- What it does: locks a cabinet door when turned down, frees it when turned up a quarter turn, and serves as the door's pull. 150 a year.
- Datum: the pivot axis, at the front face of the brass plate that carries it.
- Plate: 3.5 mm thick, 6 mm bore with its mouth widened to 6.6 mm. On its face a lug 1.2 mm high, between 4.5 and 6 mm radius, fills the sector from 30° to 60° below level on the left.
- Behind the plate: a wave washer 0.9 mm high as fitted, pressing with about 50 N, in a pocket 13 mm across and 6 mm deep.
- Catch: a hook 5 mm wide, centred 23 mm left of the axis. Its underside is about 6.1 mm in front of the plate, and a ledge 3.5 mm below axis level carries whatever drops in.
- Loads: 100 N pull with the door locked. Turning should take two fingers and under 15 N.

Handle, blade and spigot are one investment casting in silicon brass CC761S, so no joint can work loose between the fingers and the hook. Only the spigot is turned, to 5.95 mm.

The blade is 27 mm long, enough to pass right through the hook. It is 7 mm wide, to sit level on the ledge. At 4.5 mm thick it sees 100 × 18/(7 × 4.5²/6) = 76 MPa beside the boss, a third of the yield: CC761S reaches about 230 MPa cast in sand, and a ceramic mould cools it as slowly. CC754S would reach only about 80 MPa, which leaves the blade almost no reserve.

The spigot is 4.4 mm long and bored for an M3 screw from behind. Without help from the boss it sees 100 × 24/19.4 = 124 MPa, just over half the yield. In CC754S that would be about one and a half times the yield, and the spigot could bend under the 100 N pull, hence the silicon brass. The spigot still needs a test. A notch 1.5 mm deep and 120° long under the 12 mm boss runs over the 30° lug and stops the lever at both ends of its quarter turn.

The tee stands 19 mm off the plate, with room for fingertips behind. Its balls are 24 mm apart, so 90 N·mm of friction takes about 4 N on each.

The model, in CadQuery:

```python
"""Latch lever, investment cast in silicon brass CC761S. A tee handle with ball ends, its blade and its spigot in one; z = 0 bears on the plate."""

import cadquery as cq

PLATE_T = 3.5
BOSS_D, BOSS_H, STEM_D, TEE_Z, TEE_L, TEE_D, TEE_NECK, TEE_BALL = 12, 6.5, 7, 19, 24, 8, 4, 6.5
BLADE_L, BLADE_W, BLADE_T, BLADE_Z = 27, 7, 4.5, 1.5
BORE_D, BORE_MOUTH, SPIGOT_PLAY, WAVE_GAP = 6, 6.6, 0.05, 0.9
LUG_ANGLE = 30
LATCH_TURN = 90
PIVOT_DEPTH = 12
PIVOT_SCREW = (3, 8)
SPIGOT_D, SPIGOT_L, LUG_AT = BORE_D - SPIGOT_PLAY, PLATE_T + WAVE_GAP, -90 - LATCH_TURN / 2 - LUG_ANGLE / 2

ball, tip = TEE_BALL / 2, TEE_L / 2

body = (
    cq.Workplane("XZ")
    .moveTo(0, TEE_Z)
    .lineTo(0, -SPIGOT_L)
    .lineTo(SPIGOT_D / 2, -SPIGOT_L)
    .lineTo(SPIGOT_D / 2, 0)
    .lineTo(BOSS_D / 2, 0)
    .lineTo(BOSS_D / 2, BOSS_H)
    .threePointArc((STEM_D / 2, (BOSS_H + TEE_Z) * 0.6), (STEM_D / 2, TEE_Z))
    .close()
    .revolve(360, (0, 0, 0), (0, 1, 0))
)

tee = (
    cq.Workplane("XY", origin=(0, 0, TEE_Z))
    .moveTo(-tip, 0)
    .lineTo(-tip, TEE_NECK / 2)
    .lineTo(ball - tip, TEE_NECK / 2)
    .threePointArc((0, TEE_D / 2), (tip - ball, TEE_NECK / 2))
    .lineTo(tip, TEE_NECK / 2)
    .lineTo(tip, 0)
    .close()
    .revolve(360, (0, 0, 0), (1, 0, 0))
    .pushPoints([(tip, 0), (-tip, 0)])
    .sphere(ball)
)

blade = (
    cq.Workplane("XY", origin=(-BLADE_L / 2, 0, BLADE_Z))
    .rect(BLADE_L, BLADE_W)
    .extrude(BLADE_T)
    .edges("|Z and <X")
    .fillet(BLADE_W / 3)
)

# a notch under the boss for the plate's lug
notch = (
    cq.Workplane("XZ")
    .moveTo(BORE_MOUTH / 2, 0)
    .rect(BOSS_D / 2, BLADE_Z, centered=False)
    .revolve(LUG_ANGLE + LATCH_TURN, (0, 0, 0), (0, 1, 0))
    .rotate((0, 0, 0), (0, 0, 1), LUG_AT)
)

pivot_hole = (
    cq.Workplane("XY", origin=(0, 0, -SPIGOT_L))
    .circle(PIVOT_SCREW[0] / 2)
    .extrude(PIVOT_DEPTH)
)

result = body.union(tee).union(blade).cut(notch).cut(pivot_hole)
```
